The two secondary turns of a welding transformer lie side by side, 14 mm apart, and this part connects them in series. Each turn has an ear for it, 22 mm high, that ends 37 mm in front of the core; the insulation round the primary coil reaches to 25 mm. Two 3 mm pins pass through ears and part alike, 31.5 mm in front of the core and 6 mm above and below the middle. The current is 4.6 kA at half duty. Turns and part go through a brazing furnace together and are later cast in resin, beyond any repair. The yearly need is 200.

Since nobody can reach this joint again, I make it one solid copper block, brazed over both faces, with no screws to loosen. It is milled from bar, because the 14 mm thickness sets how far apart the turns lie and has to be right.

The block fills the ears: 22 mm high, and 11 mm long from 26 to 37 mm in front of the core. This keeps it 1 mm off the coil's insulation. Less the pin holes, the current has 225 mm² to pass, at 20 A/mm². That is high, but the path is only 14 mm long: about 1.1 µΩ, or 23 W while welding. The water-cooled turns on both sides take that away.

Two 3.3 mm holes let the pins through with 0.3 mm play, so they line up the stack in the furnace without jamming as it heats. The four edges that run from turn to turn have a 1 mm radius.

The part in FreeCAD (millimetres):

```python
"""Bridge, drawn lying on its side: x is zero at the core's front face and negative in front of it,
y is the height from the core's middle, and z runs from one turn (0) to the other (14).
"""

import FreeCAD as App
import Part
from FreeCAD import Vector

SIDES = (-1, 1)

WINDOW_Z = (20.5, 45.5)
BARRIER_T = 0.5
BARRIER_OVER = 2
TURN_Y = 7
BARRIER_IN, BARRIER_OUT = WINDOW_Z[0] + BARRIER_T, WINDOW_Z[1] - BARRIER_T
COIL_IN, COIL_OUT, COIL_GAP = BARRIER_IN + BARRIER_OVER, BARRIER_OUT - BARRIER_OVER, 3
COIL_END = COIL_GAP + COIL_OUT - COIL_IN
EAR_END = -37
EAR_Z = 11
BRIDGE = (EAR_END, -EAR_Z, -COIL_END - 3, EAR_Z, 1)
BRIDGE_PINS, BRIDGE_PIN_D = [(EAR_END + 5.5, z * 6) for z in SIDES], 3  # they line up the turns' ears and the bridge in the furnace


def pin_holes(thickness):
    return [Part.makeCylinder((BRIDGE_PIN_D + 0.3) / 2, thickness, Vector(*p, 0)) for p in BRIDGE_PINS]


u0, v0, u1, v1, radius = BRIDGE
thickness = 2 * TURN_Y

piece = Part.makeBox(u1 - u0, v1 - v0, thickness, Vector(u0, v0, 0))
piece = piece.makeFillet(radius, [e for e in piece.Edges if e.BoundBox.ZLength > thickness / 2])
for hole in pin_holes(thickness):
    piece = piece.cut(hole)

result = piece
Part.show(result)
```
